- Keeps a carriage from rolling about the rail above it, by running in a slot in the beam's underside. It also holds a spring and meets the end stops.
- Datum: slot's middle x = 0, carriage's middle y = 0, beam's underside z = 0.
- Slot: 8 mm wide between lips 4.5 deep, aluminium, never oiled.
- It is held on a plate at z = −17 by two M4 screws at y = ±10, reaching 10.4 mm above the plate.
- The carriage's front is at x = −22.
- Spring: 10 mm outside, pushing 25 N toward −x at z = −8.75. Its inner end must rest at x = 8.
- Buffers, 10 across at x = 0, z = −7, are 25 mm from y = 0 at the last stop position, which must still be reached.
- Loads: 450 N sideways on the slot; 5 kg stopped from 0.3 m/s.
- 15 a year, in dirt and drips.

It has to slide dry on aluminium, so it is acetal, milled from plate.

The tongue is 7.8 mm wide, 0.1 clear on each side, and reaches 4.5 mm into the slot, as deep as the lips. Its corners are chamfered 1 mm so that it runs in without catching. 450 N on 4.5 × 38 mm is 2.6 MPa, low for acetal. Both flanks are cut from one zero, because their play sets how far the carriage can roll.

The body is 16.5 high and stays 0.5 below the beam, so only the tongue touches. It is 40 long: that leaves 5 mm to the buffer at the last position. The flat ends take the buffers.

The spring's bore is 11 mm across and 30 deep from the front, with 4 mm of wall behind it. The M4 threads, 12 deep, pass on either side of it.

CAD program (build123d, mm):

```python
"""Slider. The solid's z = 0 is its own underside, on the plate, 17 below the beam's underside.

BEAM_BOTTOM and the heights whose names end in _Z count from a zero 508 below the slider's underside.
"""

import math
from collections import namedtuple
from build123d import *

UP = (0, 0, 1)
TO_COPPER = (1, 0, 0)
FAR = (0, 1, 0)
ON = (Align.CENTER, Align.CENTER, Align.MIN)
PITCH = {2.5: 0.45, 3: 0.5, 4: 0.7, 5: 0.8, 6: 1, 8: 1.25}
CLEARANCE = {3: 3.4, 4: 4.5, 5: 5.5, 6: 6.6, 8: 9}
SUNK_HEAD = 2.24  # ISO 10642: across, in thread diameters
COUNTERBORE = {4: (7.5, 4.4), 5: (9.5, 5.4)}  # across, deep
DRILL_POINT = 118
PILOT_PAST = 2.5  # pitches of drilled hole under a blind thread
REAM_STOCK, REAM_PAST = 0.2, 1  # a reamed hole is drilled so much smaller and, if blind, so much deeper
LEAD_IN = 0.3
Holes = namedtuple("Holes", "kind size depth way places blind", defaults=[False])
BEAM_H = 80
BEAM_Z = 565
BEAM_BOTTOM = BEAM_Z - BEAM_H / 2
SLOT_W = 8
SLOT_LIP = 4.5
PLATE_T = 2
CARRIAGE_T = 10
CARRIAGE_FRONT = -22
BOTTOM_PLATE_Z = 498
SLIDER_BACK, SLIDER_L, SLIDER_TONGUE, SLIDER_SCREWS_Y = 12, 40, SLOT_W - 0.2, (-10, 10)
SLIDER_Z = BOTTOM_PLATE_Z + CARRIAGE_T
SLIDER_H = BEAM_BOTTOM - 0.5 - SLIDER_Z
OPENER_Z = SLIDER_Z + SLIDER_H / 2
OPENER_BORE = 11
OPENER_DEEP = 30
SLIDER_HOLES = [
    Holes("tap", 4, 12, UP, [(0, y, 0) for y in SLIDER_SCREWS_Y], True),
    Holes("pocket", OPENER_BORE, OPENER_DEEP, TO_COPPER, [(CARRIAGE_FRONT, 0, OPENER_Z - SLIDER_Z)]),
]


def facing(point, way, x=None):
    """A place whose z points along way."""
    return Location(Plane(point, x_dir=x or (TO_COPPER if abs(way[0]) < 0.5 else FAR), z_dir=way))


def drill_point(d):
    return d / 2 / math.tan(math.radians(DRILL_POINT / 2))


def pilot(row):
    """Size and depth of the drill that opens a row of holes."""
    if row.kind == "tap":
        return round(row.size - PITCH[row.size], 1), row.depth + PILOT_PAST * PITCH[row.size] * row.blind
    if row.kind == "ream":
        return round(row.size - REAM_STOCK, 1), row.depth + REAM_PAST * row.blind
    return row.size if row.kind in ("drill", "pocket") else CLEARANCE[row.size], row.depth


def has_lead_in(row):
    """Only reamed seats deeper than PLATE_T have one."""
    return row.kind == "ream" and row.depth > PLATE_T


def cut_holes(table):
    """Cuts a table of holes into the part that is being built."""
    for row in table:
        d, deep = pilot(row)
        with Locations(*[facing(place, row.way) for place in row.places]):
            Cylinder((row.size if row.kind in ("tap", "ream") else d) / 2, row.depth, align=ON, mode=Mode.SUBTRACT)
            if row.blind:
                Cylinder(d / 2, deep, align=ON, mode=Mode.SUBTRACT)
                with Locations((0, 0, deep)):
                    Cone(d / 2, 0, drill_point(d), align=ON, mode=Mode.SUBTRACT)
            if row.kind == "counterbore":
                Cylinder(COUNTERBORE[row.size][0] / 2, COUNTERBORE[row.size][1], align=ON, mode=Mode.SUBTRACT)
            if row.kind == "countersink":
                Cone(SUNK_HEAD * row.size / 2, d / 2, (SUNK_HEAD * row.size - d) / 2, align=ON, mode=Mode.SUBTRACT)
            if has_lead_in(row):
                Cone(row.size / 2 + LEAD_IN, row.size / 2, LEAD_IN, align=ON, mode=Mode.SUBTRACT)


with BuildPart() as slider:
    with Locations((CARRIAGE_FRONT, 0, 0)):
        Box(SLIDER_BACK - CARRIAGE_FRONT, SLIDER_L, SLIDER_H, align=(Align.MIN, Align.CENTER, Align.MIN))
    with BuildSketch(Plane.XY.offset(SLIDER_H)) as tongue:  # runs in the slot in the beam's underside and keeps the carriage from rolling
        Rectangle(SLIDER_TONGUE, SLIDER_L)
        chamfer(tongue.vertices(), 1)
    extrude(amount=BEAM_BOTTOM + SLOT_LIP - SLIDER_Z - SLIDER_H)
    cut_holes(SLIDER_HOLES)

result = slider.part
```
